Between a gripper jaw and the wall of its housing, two rows of crossed rollers, 2 mm in diameter and 1.5 long, run in 90-degree tracks 5.4 mm apart, and something has to keep them spaced, leaning alternately and captive while they are slid in from one end. The flat faces of jaw and wall are 0.4 mm apart. The jaw moves 2.1 mm each way from the middle and the rollers half as far; plates on the jaw, with inner faces 14 mm each side of its centre, stop the rows from creeping out, and the rows should be as long as that allows, to carry the finger's tilting moment. Two serve each gripper: 12,000 a year.

At 12,000 a year I stamp the cage from 0.15 mm brass strip, which leaves 0.125 mm free on each side in the 0.4 mm gap.

Cage and jaw shift by 1.05 mm against each other, so the length can't exceed 2 x (14 - 1.05) = 25.9 mm. I make it 25.4. Nine rollers at a pitch of 2.7 mm fit in each row and spread over 21.6 mm, 18 in one piece. Having both rows in one strip keeps them in step.

Each window's shoulders hold the roller's sides. Two narrow tabs, bent 45 degrees to opposite sides, hold its ends and set its lean; the next window has them the other way round. One tab of each pair is closed only when the roller is in. After that the cage can be handled, greased and slid into the tracks as a unit.

The part in CadQuery (millimetres):

```python
"""Outer cage."""

import math
import cadquery as cq

ROW_OFFSET = 2.7
ROLLER_PITCH = 2.7
ROW_ROLLERS = 9
OUTER_SPOTS = [((k - (ROW_ROLLERS - 1) / 2) * ROLLER_PITCH, row * ROW_OFFSET, row * (-1) ** k) for row in (-1, 1) for k in range(ROW_ROLLERS)]
CAGE_T = 0.15
CAGE_H = 4.2                    # for one row
CAGE_R = 0.4
WINDOW_HALF = 1.05              # from the roller's centre, as are the following
WINDOW_SHOULDER = (0.7, 1.15)   # where it starts and ends
WINDOW_R = 0.3                  # at a shoulder's start
TAB_W = 0.5
TAB_SLIT = 0.3
TAB_SLIT_END = 1.6
TAB_ROOT = 1.3                  # where the bend starts
TAB_TIP = 0.2                   # in the flat; bent, each tab reaches past the roller's axis, so that the roller keeps its lean
TAB_ANGLE = 45
TAB_R = 0.15
BEND_K = 0.38
OUTER_CAGE_L = 25.4


def window_corners():
    """The corners (x, y) of a roller's window, without its tabs."""
    slit = TAB_W / 2 + TAB_SLIT
    quarter = [(WINDOW_HALF, WINDOW_SHOULDER[0]), (slit, WINDOW_SHOULDER[1]), (slit, TAB_SLIT_END)]
    half = quarter + [(-x, y) for x, y in quarter[::-1]]
    return half + [(-x, -y) for x, y in half]


def bend_allowance(angle):
    return math.radians(angle) * (TAB_R + BEND_K * CAGE_T)


def cage_tab(root, angle):
    """The tab at +y of a window, from its slits' end, bent up at root; z = 0 is the middle of the strip."""
    straight = root - bend_allowance(angle) - TAB_TIP
    a = math.radians(angle)
    along = (-straight * math.cos(a), straight * math.sin(a))

    def bend(radius, turn):
        return (root - radius * math.sin(turn), TAB_R + CAGE_T / 2 - radius * math.cos(turn))

    inner, outer = TAB_R, TAB_R + CAGE_T
    inner_end, outer_end = bend(inner, a), bend(outer, a)
    return (
        cq.Workplane("YZ")
        .moveTo(TAB_SLIT_END, -CAGE_T / 2)
        .lineTo(root, -CAGE_T / 2)
        .threePointArc(bend(outer, a / 2), outer_end)
        .lineTo(outer_end[0] + along[0], outer_end[1] + along[1])
        .lineTo(inner_end[0] + along[0], inner_end[1] + along[1])
        .lineTo(*inner_end)
        .threePointArc(bend(inner, a / 2), (root, CAGE_T / 2))
        .lineTo(TAB_SLIT_END, CAGE_T / 2)
        .close()
        .extrude(TAB_W / 2, both=True)
    )


window = (
    cq.Workplane("XY")
    .polyline(window_corners())
    .close()
    .extrude(CAGE_T)
    .edges("|Z")
    .edges("<X or >X")
    .fillet(WINDOW_R)
)
upper = cage_tab(TAB_ROOT, TAB_ANGLE)
lower = upper.rotate((0, 0, 0), (1, 0, 0), 180)

cage = (
    cq.Workplane("XY")
    .rect(OUTER_CAGE_L, 2 * ROW_OFFSET + CAGE_H)
    .extrude(CAGE_T)
    .edges("|Z")
    .fillet(CAGE_R)
)
for x, y, _ in OUTER_SPOTS:
    cage = cage.cut(window.translate((x, y, 0)))
for x, y, lean in OUTER_SPOTS:
    for tab in (upper, lower):
        cage = cage.union(tab.rotate((0, 0, 0), (0, 0, 1), 90 - 90 * lean).translate((x, y, CAGE_T / 2)))

result = cage
```
